- Keeps rain and road spray out of the battery compartment of an outdoor robot, IP55, at a door that is opened for every battery change.
- All positions from the door's centre.
- Door: flat plate, 278 × 174 mm, corners of 12 mm radius.
- Doorway behind it: 250 × 136 mm, corners of 12 mm radius.
- Eight M5 screws at x = ±43 and ±129, y = ±79. Each passes through a metal ring of 10 mm diameter that holds door and wall exactly 2 mm apart.
- Water may creep in along the screws, and must not get further.
- It should stay on the door when that is taken off.
- 60 a year.

The metal rings set the gap, so the seal's squeeze depends only on its thickness. Closed-cell foam 3 mm thick is pressed to 2 mm, a third of its height. That takes up small waves in the sheet without bowing the door between screws.

The frame covers the whole land between door edge and doorway: 14 mm at the sides, 19 mm above and below. Each ring gets a hole of 10.4 mm, so the foam never lies under a ring and cannot falsify the gap. Between the holes and the doorway at least 5.8 mm of foam runs on unbroken, and that is the line that stops water coming along a screw.

Self-adhesive sheet keeps the gasket on the door. Laser cutting suits one outline at 60 a year, with no knife tool to make or store.

The model, in OpenSCAD:

```openscad
// Door gasket.

$fn = 96;

FOAM = 3;
GASKET_STOP = 10;
HATCH_R = 12;
DOOR = [278, 174];
DOORWAY = [250, 136];
DOOR_SCREW_AT = [129, 79];

DOOR_SCREWS = [for (i = [-3, -1, 1, 3], j = [-1, 1]) [i * DOOR_SCREW_AT[0] / 3, j * DOOR_SCREW_AT[1]]];

module discs(d, spots = [[0, 0]]) {
    for (at = spots)
        translate(at)
            circle(d = d);
}

module rounded_rectangle(size, r) {
    offset(r = r)
        square([size[0] - 2 * r, size[1] - 2 * r], center = true);
}

linear_extrude(height = FOAM)
    difference() {
        rounded_rectangle(DOOR, HATCH_R);
        rounded_rectangle(DOORWAY, HATCH_R);
        discs(GASKET_STOP + 0.4, DOOR_SCREWS);
    }
```
